Every air bearing of a measuring machine tilts on the ball end of a setting stud. This part takes the ball's force and passes it into the soft aluminium bearing.

- It lies in a round pocket in the bearing's back, 16.2 mm across and 5 mm deep.
- The ball has a radius of 3 mm. Behind it the stud widens as a cone, 30° to its axis.
- Some bearings have disc springs under this part, 16 mm outside and 8.2 mm inside.
- Peak force 1.5 kN. The ball must find its centre without play, since any shift shows in the measurement.
- 3240 a year.

To centre a ball without play I use a 90° cone, 7 mm wide at the mouth. The 3 mm ball touches it on a circle of 4.2 mm, and the stud's steeper cone leaves room to tilt.

At 1.5 kN the line load on that circle is 2120 N/13.3 mm = 159 N/mm, a contact pressure of about 1.4 GPa. Soft steel would dent, so the part is C45 hardened to 55 HRC, and the cone is ground afterwards. A 3 mm hole through the middle lets the grinding wheel run out, and stays well inside the springs' 8.2 mm.

The disc is 16.1 mm across, free to slide in its pocket where springs push it, and 5 mm thick, so it lies flush where there are none. It is turned from bar, with the cone sunk by a spot drill, and blackened last.

CAD program (FreeCAD, mm):

```python
"""Ball seat."""

import FreeCAD as App
import Part
from FreeCAD import Vector

PAD_POCKET_D = 16.2
SEAT_T = 5
SEAT_CONE = 3.5
SEAT_RELIEF = 3

r = PAD_POCKET_D / 2 - 0.05
p = Part.makeCylinder(r, SEAT_T)
p = p.makeChamfer(0.3, [e for e in p.Edges if isinstance(e.Curve, Part.Circle)])
p = p.cut(Part.makeCone(0, SEAT_CONE, SEAT_CONE, Vector(0, 0, SEAT_T - SEAT_CONE)))
p = p.cut(Part.makeCylinder(SEAT_RELIEF / 2, SEAT_T))  # lets the grinding wheel run out

result = p
Part.show(result)
```
